What's wanted is a double-acting piston for a 25.4 mm bore at 10 bar, 1,500 a year.

Datum is the face that the rod enters. The rod is 7.9 mm in diameter and tapped 10-32 in its end, with a 0.3 mm edge chamfer; a screw tightened to 4.5 N m holds the two together. Air must not leak along the rod: an O-ring of 7.5 × 1 mm is available.

Soft stop washers, 12.7 mm inside and 19.05 outside, meet the piston on both faces. They stand 65 mm apart, and the travel between them must be 50.8 mm, or up to 2.5 more. Landing on them can bring 4.3 kN from either side, so nothing may stand out of the faces.

On the outside go two lip seals, 19.05 × 25.4 × 3.2 mm, one for each direction, and a plastic guide band 2.3 mm wide and 1.57 thick. Metal must not touch the bore.

Travel fixes the length: 65 − 13.4 = 51.6 mm, which leaves 0.8 mm in hand for scatter.

Three grooves share those 13.4 mm, with the band in the middle and a seal at each end. The lands between and outside them are about 1 mm. The seal grooves go down to 19.05 mm, so the stop washers press on the solid core and not on the thin end lands. The body is 25 mm in diameter and the band stands at 25.29, so the band touches the bore first.

The rod sits in a 7.94 mm pilot, 4.2 mm deep, with the O-ring in a groove round it. From the other face a 5.2 mm deep counterbore hides the screw head. A 4 mm web between them is clamped.

The rod's end bears on only 20.3 mm². The screw's 4.7 kN and a 4.3 kN landing make about 440 MPa there at most. That is too much for 6061, so I turn the piston from 7075-T6.

CAD program (build123d, mm):

```python
"""Piston. Stands on the face that the rod enters"""

from build123d import *

STROKE = 50.8  # 2 in
OVERTRAVEL = 0.8  # in hand for scatter, so that the travel never falls short of the stroke
LEAD_IN = 0.4  # chamfer at the mouths of holes
EDGE = 0.3  # chamfer on outside edges
ROD_CLEAR = 5.2  # clears the 10-32 screw; the pilot centres the rod
BORE = 25.4  # 1 in
TUBE_L = 78
SPIGOT_L = 4.5
BUMPER_PROUD = 2  # it gives 0.8 on a working stroke, and takes 6 J before the piston meets metal
PISTON_D = 25
PISTON_L = TUBE_L - 2 * (SPIGOT_L + BUMPER_PROUD) - STROKE - OVERTRAVEL
PISTON_LAND, CUP_GROOVE_W, BAND_GROOVE_W = 1, 3.5, 2.5
CUP_ID = 19.05
BAND_ID = 22.15
ROD_HOLE = 7.94  # 5/16 in pilot in the piston
PISTON_PILOT_L = 4.2
PISTON_CBORE, PISTON_CBORE_DEPTH = 8.5, 5.2
PILOT_GROOVE_D, PILOT_GROOVE_W, PILOT_GROOVE_AT = 9.5, 1.3, 2.2  # from the mouth of the pilot to its middle
SEAT_CHAMFER = 0.15  # at the mouth of the screw's hole, under its head
ON_FLOOR = (Align.CENTER, Align.CENTER, Align.MIN)
CUP_SET_BACK = PISTON_LAND + CUP_GROOVE_W / 2
CUP_GROOVES = (CUP_SET_BACK, PISTON_L - CUP_SET_BACK)
PISTON_GROOVES = [(CUP_GROOVES[0], CUP_ID, CUP_GROOVE_W), (PISTON_L / 2, BAND_ID, BAND_GROOVE_W), (CUP_GROOVES[1], CUP_ID, CUP_GROOVE_W)]


def chamfered_hole(d, depth, lead_in=LEAD_IN):
    """A flat-bottomed hole with a 90 degree lead-in, at the current locations."""
    CounterSinkHole(d / 2, d / 2 + lead_in, depth, 90)


with BuildPart() as piston:
    Cylinder(PISTON_D / 2, PISTON_L, align=ON_FLOOR)
    chamfer(piston.edges().filter_by(GeomType.CIRCLE), EDGE)
    # Grooves for two U-cups, with the wear band between them
    for middle, root, width in PISTON_GROOVES:
        with BuildSketch(Plane.XY.offset(middle)):
            Circle(BORE / 2)
            Circle(root / 2, mode=Mode.SUBTRACT)
        extrude(amount=width / 2, both=True, mode=Mode.SUBTRACT)
    # Pilot for the rod, with the groove of its static seal
    with Locations(-Location()):
        chamfered_hole(ROD_HOLE, PISTON_PILOT_L)
    with Locations((0, 0, PILOT_GROOVE_AT)):
        Cylinder(PILOT_GROOVE_D / 2, PILOT_GROOVE_W, mode=Mode.SUBTRACT)
    # Counterbored hole for the piston screw
    with Locations((0, 0, PISTON_L)):
        chamfered_hole(PISTON_CBORE, PISTON_CBORE_DEPTH, EDGE)
        with Locations((0, 0, -PISTON_CBORE_DEPTH)):
            chamfered_hole(ROD_CLEAR, PISTON_L, SEAT_CHAMFER)

result = piston.part
```
